- Carries a 150 mm wafer or flat parts, up to 1 kg, in a plasma chamber, and is itself an electrode. The same part must serve as live or grounded shelf.
- Datum: middle of the shelf's rear edge, x across, y toward the door.
- Four level pegs reach in from both sides to x = ±51, at y = 36.4 and 183.4. The rear ones have shoulders at x = ±89.8.
- Two upright bars, 3 thick, at x = ±62, one live and one grounded; front faces at y = -7. Each has a slot 18 wide and 4 high with round ends. Behind it a spring presses down at y = -17 with about 10 N.
- The mouth is 207 square. Nothing may pass y = 225.
- Oxygen plasma, 120 °C, wiped with alcohol, slid out by hand.
- 750 a year.

One shape has to reach either bar, so the tongue sits off centre, at x = 62. Turned over, the shelf presents it at x = -62 to the other bar.

The plate is 177.8 x 203.2 mm, which leaves margin round the wafer and 0.9 mm to each peg shoulder. It is laser-cut from 3 mm 5052 and needs no folds. It stays bare, since a coating would insulate the contact.

The tongue is 13.5 mm wide. The slot's flat floor is 18 - 4 = 14 mm, so the square-edged tongue, when centred, stays out of its round ends by 0.25 mm a side. With the shelf against a peg shoulder it goes 0.9 - 0.25 = 0.65 mm into one, where the floor rises 0.1 mm; the slot is 1 mm higher than the tongue, so it still fits. A neck 6 mm wider on each side stops against the bar at y = -7. The tongue runs 14 mm further, through the bar and 4 mm past the spring's contact.

Its tip has 3 mm corners and a 2 x 0.5 mm chamfer on both faces, so it finds the slot and lifts the spring either way up. Tumbling rounds the other edges.

CAD program (FreeCAD, mm):

```python
"""Shelf. The tongue goes into the ground bar; turned over, into the power bar."""

import FreeCAD as App
import Part
from FreeCAD import Vector

SHEET = 1.2  # the cabinet's sheet; the shelf's own thickness is SHELF_T
BAY_D = 378
WASHER = {3: (3.2, 7, 0.5), 4: (4.3, 9, 0.8), 6: (6.4, 12, 1.6), 8: (8.4, 16, 1.6)}
ROOM_D = 305
FLANGE_T = 6
FLANGE_Y = BAY_D - SHEET  # the gasket's seat
ROOM_FRONT = FLANGE_Y - FLANGE_T
ROOM_BACK = ROOM_FRONT - ROOM_D
SHELF_W, SHELF_D, SHELF_T, SHELF_BACK = 177.8, 203.2, 3, 153.6
SLOT_W, SLOT_H = 18, 4
TONGUE_W, TONGUE_L = SLOT_W - SLOT_H - 0.5, 14
TONGUE_LEAD = (2, 0.5)  # chamfers at its tip
PILLAR_L = 76.2
CERAMIC_SEAT = WASHER[6][2]
BAR_STAND = CERAMIC_SEAT + PILLAR_L
BAR_X = 62
BAR_T = 3
BAR_Y = ROOM_BACK + BAR_STAND
SHELF_STOP = BAR_Y + BAR_T - SHELF_BACK


def prism(points, way):
    """Extrudes the polygon through the points along a vector."""
    return Part.Face(Part.makePolygon(points + points[:1])).extrude(way)


chamfered = True

half, stop, tip = SHELF_W / 2, SHELF_STOP, SHELF_STOP - TONGUE_L
left, right = BAR_X - TONGUE_W / 2, BAR_X + TONGUE_W / 2
shelf = prism([Vector(x, y, -SHELF_T / 2) for x, y in (
    (half, 0), (half, SHELF_D), (-half, SHELF_D), (-half, 0), (left - 6, 0), (left - 6, stop), (left, stop),
    (left, tip), (right, tip), (right, stop), (right + 6, stop), (right + 6, 0))], Vector(0, 0, SHELF_T))

# the upright edges are the ones centred on z = 0
corners = [e for e in shelf.Edges
           if abs(e.CenterOfMass.z) < 1e-4 and abs(abs(e.CenterOfMass.x) - half) < 1e-4]
shelf = shelf.makeFillet(5, corners)
tongue_corners = [e for e in shelf.Edges
                  if abs(e.CenterOfMass.z) < 1e-4 and abs(e.CenterOfMass.y - tip) < 1e-4]
shelf = shelf.makeFillet(3, tongue_corners)

for s in (-1, 1) if chamfered else ():
    face = s * SHELF_T / 2
    shelf = shelf.cut(prism([
        Vector(left, tip, face),
        Vector(left, tip + TONGUE_LEAD[0], face),
        Vector(left, tip, face - s * TONGUE_LEAD[1])], Vector(TONGUE_W, 0, 0)))

result = shelf
Part.show(result)
```
